- Finger handle on the outside of a sliding glass door. A balance has three such doors, two upright and one lying on top, so we need 7,500 handles a year.
- Datum: axis of the door's 6.5 mm hole, at the outer face of the 3 mm glass.
- A button on the inside holds it. The button's M5 threaded stud stands 9 mm out of the glass, and is unscrewed to take the door out.
- One finger pushes the door along its track with less than 3 N.
- Room on the upright doors: 18 mm out from the glass, to stay within the body's width.
- Room on the top door: when it is fully open, a frame's edge lies 5 mm behind the axis, 0.7 to 3 mm above the glass.
- Indoors, often used with gloves.

The top door sets the width. With the frame's edge 5 mm behind the axis, the handle can be 10 mm wide at the glass, and its sides lean inward from there. Across the push it is 60 mm long, so a finger finds it without aiming. It stands 12.8 mm high in the middle and slopes down to both ends.

A push of 3 N at the top tries to tip it over its edge. That pulls on the screw with 3 x 12.8 / 5 = 7.7 N, which an M5 thread in plastic carries easily. The threaded hole is 11 mm deep, so the 9 mm stud clamps the glass before it touches bottom.

At 7,500 a year I injection mould it in ABS. A solid bar would sink visibly on the outside, so it is hollow from the glass side, with 1.5 mm walls. The 8.4 mm boss round the thread joins both long walls, which carry the push straight to the screw.

The part in CadQuery (millimetres):

```python
"""Handle."""

from math import radians, tan
import cadquery as cq

UP = cq.Vector(0, 0, 1)
DOWN = cq.Vector(0, 0, -1)
HANDLE, HANDLE_WALL = (60, 10, 13), 1.5
BUTTON_THREAD = (5, 0.8, 9)


def peg(x, y, z, d, length, draft):
    """A drafted boss or core pin, d across at its tip z; it runs up by length, or down if that is negative."""
    root = d / 2 + abs(length) * tan(radians(draft))
    return cq.Solid.makeCone(d / 2, root, abs(length), cq.Vector(x, y, z), UP if length > 0 else DOWN)


def handle_form(inset):
    length, width, height = HANDLE
    bottom = cq.Sketch().rect(length - 2 * inset, width - 2 * inset).vertices().fillet(2.6 - inset)
    top = cq.Sketch().rect(length - 6 - 2 * inset, width - 3 - 2 * inset).vertices().fillet(2 - inset)
    crown = cq.Workplane("XZ").center(0, height - 150.2).circle(150 - inset).extrude(width, both=True)
    form = (
        cq.Workplane("XY")
        .placeSketch(bottom, top.moved(cq.Location(cq.Vector(0, 0, height))))
        .loft()
        .intersect(crown)
    )
    if not inset:
        form = form.faces(">Z").edges().fillet(1)
    return form


hollow = (
    handle_form(HANDLE_WALL)
    .cut(peg(0, 0, 0, 8.4, HANDLE[2], 1))
    .edges()
    .filter(lambda e: e.Center().z > 0.01)
    .fillet(HANDLE_WALL / 2)
)

handle = (
    handle_form(0)
    .cut(hollow)
    .cut(cq.Workplane("XY").circle(BUTTON_THREAD[0] / 2).extrude(HANDLE[2] - 2))
)

result = handle
```
